Children bolt these flat building pieces to each other, and to the panels of a toy workbench whose holes are 13 mm across and 42 mm apart. The toy bolts have a 12 mm thread, 34 mm long under an 18 mm flange; their nuts are 12 mm thick and 25 mm across the corners. Three pieces should fit on one bolt. A nut forced with the toy spanner can clamp with about 770 N. The pieces are also held in a vise that opens 30 mm, and are kept in a tray with a floor of 338 × 148 mm. They are used indoors by children from three years, and 40,000 are needed a year.

The bolt decides the thickness: 34 mm less the nut leaves 22 mm, so three strips of 6 mm fit with some thread to spare.

Four 13 mm holes at the panels' 42 mm pitch make a strip 156 mm long, which lies flat in the tray. Each end has 8.5 mm of wood beyond its hole, so that it doesn't split out. The width of 26 mm just covers the nut's corners and leaves 6.5 mm beside each hole.

Pine is light and stiff along its grain, which runs the length of the strip. It is also soft: 770 N on the 122 mm² under a bolt's flange is 6.3 MPa, so a forced nut may leave a mark. I accept that in a loose part.

The strip is routed in one set-up, with 2 mm corners and edges rounded to 1 mm above and 0.7 mm below, then tumbled and varnished.

The model, in CadQuery:

```python
"""Strip."""

import cadquery as cq

EDGE, FINE_EDGE, CORNER = 1.5, 1, 2  # radius on the edges of a board, of a small one, and at its corners
EASED = 0.7  # an edge that the router can't reach from above is sanded round
GRID, PLAY_HOLE = 42, 13
STRIP_L, STRIP_W, STRIP_T = 156, 26, 6
STRIP_HOLES = [((i - 1.5) * GRID, 0) for i in range(4)]


def round_edges(part, radius=EDGE, sides="<Z or >Z"):
    """Rounds the edges of a board's underside (<Z) and top (>Z)."""
    return part.edges(sides).fillet(radius)


def soften(part, radius=EDGE):
    """A board that is routed from its top alone."""
    part = round_edges(part, radius, sides=">Z")
    return round_edges(part, EASED, sides="<Z")


strip = (
    cq.Workplane("XY")
    .box(STRIP_L, STRIP_W, STRIP_T, centered=(True, True, False))
    .edges("|Z")
    .fillet(CORNER)
)
strip = soften(strip, FINE_EDGE)
strip = strip.faces(">Z").workplane(origin=(0, 0, 0)).pushPoints(STRIP_HOLES).hole(PLAY_HOLE)

result = strip
```
